A drone's arm folds by hand through 115 to 123° and has to stay at either end without play. This part turns with the arm, slides along the hinge axis and is pressed down onto a fixed plastic boss.
- Fixed boss: 6 mm across, round a 3 mm pin. Two humps, 0.6 high and opposite each other, fill the angle between open and folded. Each ends in ramps that rise over 32°, starting 2° inside the arm's stops.
- Arm's hub: 6.1 bore, with two opposite slots 2.26 wide, right through its wall, which ends at 4 mm radius. The slots are closed above, 3.6 over the humps' crests.
- Arm's cover, below the hub: 6.1 hole. The part must not fall out before the arm is fitted.
- Spring above: 5.2 outside diameter, 27 N at the stops, 38 N at full lift.
- The arm must resist 14 N mm of rotor reaction at each stop.
- Greased once. 240,000 a year.

A greased slide against plastic, moved by hand, suits acetal: low friction, little wear, and springy enough for repeated load.

The body is a disc 5.9 mm across and 1.3 thick with a 3.2 bore. Two lobes below it, 0.6 high, have a 20° flat tip and 32° flanks that match the humps. The tip reaches 10° to each side and the hump starts at 2°, so at a stop the cam stands 8° up the ramp and still pushes the arm home. The slope at 2.25 mm mean radius is 25°, which gives 27 × 0.47 × 2.25 = 29 N mm, twice the rotor's reaction.

Two ears, 2 mm wide, run in the hub's slots and carry that torque. They reach to 4 mm radius, so the cover's 6.1 hole cannot let them through. They are 2.8 mm high, for guidance, and are cleared inside to 5.6 mm so that the spring sits between them. The slots allow no more: at full lift the disc stands 0.6 above the crests, so ears of 3 mm would reach 0.6 + 3 = 3.6 and touch the slots' closed ends, and a small moulding error would jam the arm half-way. At 2.8 mm they reach 3.4, which leaves them 0.2.

At full lift the lobe tips carry 38 N on about 2 mm², 19 MPa, for a moment. The gate is on an ear's end, away from the sliding faces.

CAD program (build123d, mm):

```python
"""Hinge cam. Greased; its two lobes ride on the seat's ramps. Its ears slide in the hub's slots, and the cover holds it in by them until the arm is on its pin."""

import math
from build123d import *

DRAFT = 1.0
FINE_DRAFT = 0.6
HUB_D = 8.0
HUB_PLAY = 0.1
CAM_D = 6.0
CAM_THICK = 1.3
CAM_EAR = (2.0, 2.8)  # the ears: width, height; at full lift they end 0.2 below the slots' closed ends
CAM_RISE, CAM_RAMP, LOBE_TIP, RAMP_BORE = 0.6, 32.0, 20.0, 3.2  # the ramp and the lobe's tip in degrees about the pin: the flanks rise at 25 degrees
SPRING_D = 5.2


def outline(points, inset=0.0):
    """A flat face through anticlockwise corners (x, y) or (x, y, radius), drawn in by inset."""
    corners, ends, edges = [Vector(p[0], p[1]) for p in points], [], []
    for k, corner in enumerate(corners):
        before, after = (corner - corners[k - 1]).normalized(), (corners[(k + 1) % len(corners)] - corner).normalized()
        turn = math.atan2(before.cross(after).Z, before.dot(after))
        inward = Vector(-before.Y - after.Y, before.X + after.X).normalized()
        corner = corner + inward * (inset / math.cos(turn / 2))
        radius = max(points[k][2] - math.copysign(1, turn) * inset, 0.7) if len(points[k]) > 2 else 0
        run = radius * math.tan(abs(turn) / 2)
        ends.append((corner - before * run, corner + inward * math.copysign(radius / math.cos(turn / 2) - radius, turn), corner + after * run))
    for k, (start, middle, end) in enumerate(ends):
        if (end - start).length > 1e-6:
            edges.append(Edge.make_three_point_arc(start, middle, end))
        if (ends[(k + 1) % len(ends)][0] - end).length > 1e-6:
            edges.append(Edge.make_line(end, ends[(k + 1) % len(ends)][0]))
    return Face(Wire(edges))


def drafted(face, start, end, draft=DRAFT):
    """The face at height start, drawn to height end and narrowing on the way."""
    solid = Solid.extrude_taper(face, (0, 0, abs(end - start)), draft) if draft else Solid.extrude(face, (0, 0, abs(end - start)))
    return Pos(0, 0, start) * (solid if end > start else solid.mirror(Plane.XY))


def post(at, start, end, d, draft=DRAFT):
    """A boss or core pin, d across at start and narrowing toward end."""
    plane, length = Plane((at[0], at[1], start), z_dir=(0, 0, end - start)), abs(end - start)
    return Solid.make_cone(d / 2, d / 2 - length * math.tan(math.radians(draft)), length, plane) if draft else Solid.make_cylinder(d / 2, length, plane)


def pin(at, start, end, d):
    return post(at, start, end, d, 0)


def rib(xs, ys, start, end, draft=FINE_DRAFT):
    """A rib or pocket between two x and two y, narrowing from start to end."""
    (x0, x1), (y0, y1) = sorted(xs), sorted(ys)
    return drafted(outline([(x0, y0), (x1, y0), (x1, y1), (x0, y1)]), start, end, draft)


def brick(xs, ys, zs):
    return rib(xs, ys, min(zs), max(zs), 0)


def cut(*tools):
    add(list(tools), mode=Mode.SUBTRACT)


def hump(start, end, root, crest):
    """A hump on a face cam, between two angles about the pin, with a radial ramp at each end."""
    rows = [(start, root), (start + CAM_RAMP, crest), (end - CAM_RAMP, crest), (end, root)]
    base = root - math.copysign(0.3, crest - root)
    sections = [Rot(0, 0, angle) * Wire.make_polygon([(1, 0, base), (CAM_D, 0, base), (CAM_D, 0, z), (1, 0, z)]) for angle, z in rows]
    return Solid.make_loft(sections, ruled=True) & tube(CAM_D - 0.2, RAMP_BORE, -2, 4)


def tube(outer, bore, start, end):
    with BuildPart() as piece:
        add(pin((0, 0), start, end, outer))
        cut(pin((0, 0), start, end, bore))
    return piece.part


lobe = LOBE_TIP / 2 + CAM_RAMP
with BuildPart() as cam:
    add([pin((0, 0), 0, CAM_THICK, CAM_D - HUB_PLAY), brick((-HUB_D, HUB_D), (-CAM_EAR[0] / 2, CAM_EAR[0] / 2), (0, CAM_EAR[1])) & pin((0, 0), 0, CAM_EAR[1], HUB_D)])
    cut(pin((0, 0), CAM_THICK, CAM_EAR[1], SPRING_D + 0.4))
    add([hump(turn - lobe, turn + lobe, 0, -CAM_RISE) for turn in (0, 180)])
    cut(pin((0, 0), -1, 3, RAMP_BORE))

result = cam.part
```
